A compression spring is held on a vertical M16 rod and adjusted by nuts from below. This part sits between the spring's lower end and the upper nut.

- Spring: 45 mm outside, 27 mm inside, 9 mm wire.
- It must stay centred on the rod and not rub on the thread.
- Spring force: 3.2 kN, steady, with small movements as the trolley runs.
- The nut is 24 mm across flats. It is turned under load when the preload is set.
- Twelve a year; dry, indoors.

The spring presses on a ring of 36 mm mean diameter while the nut is only 24 mm across, so something stiff has to join them. A flange 45 mm across and 5 mm thick covers the whole coil. It is bent most at the foot of the 26.5 mm spigot, as the spring presses 4.75 mm further out: 6 x 3,200 x 4.75 / (π x 26.5 x 5²) = 44 MPa. Shear there is 3,200 / (π x 26.5 x 5) = 7.7 MPa. Both are low, so an easily turned free-cutting steel will do.

A spigot of 26.5 mm stands 6 mm up inside the spring with 0.25 mm of play all round, and its end is chamfered to lead the coil on. The 16.5 mm bore slides on the rod. Together they centre the spring and keep it 5 mm off the thread. Everything is turned from bar.

The model, in CadQuery:

```python
"""Spring seat."""

import cadquery as cq


def half_section(outside, inside):
    """The sketch that a turned piece is revolved from; outside and inside are (diameter, z), z rising."""
    return cq.Workplane("XZ").polyline([(d / 2, z) for d, z in outside + inside[::-1]]).close()


SPRING_SEAT = [(43, -5), (45, -4), (45, 0), (26.5, 0), (26.5, 5), (24.5, 6)]
SPRING_SEAT_BORE = [(16.5, -5), (16.5, 6)]

result = half_section(SPRING_SEAT, SPRING_SEAT_BORE).revolve(360, (0, 0, 0), (0, 1, 0))
```
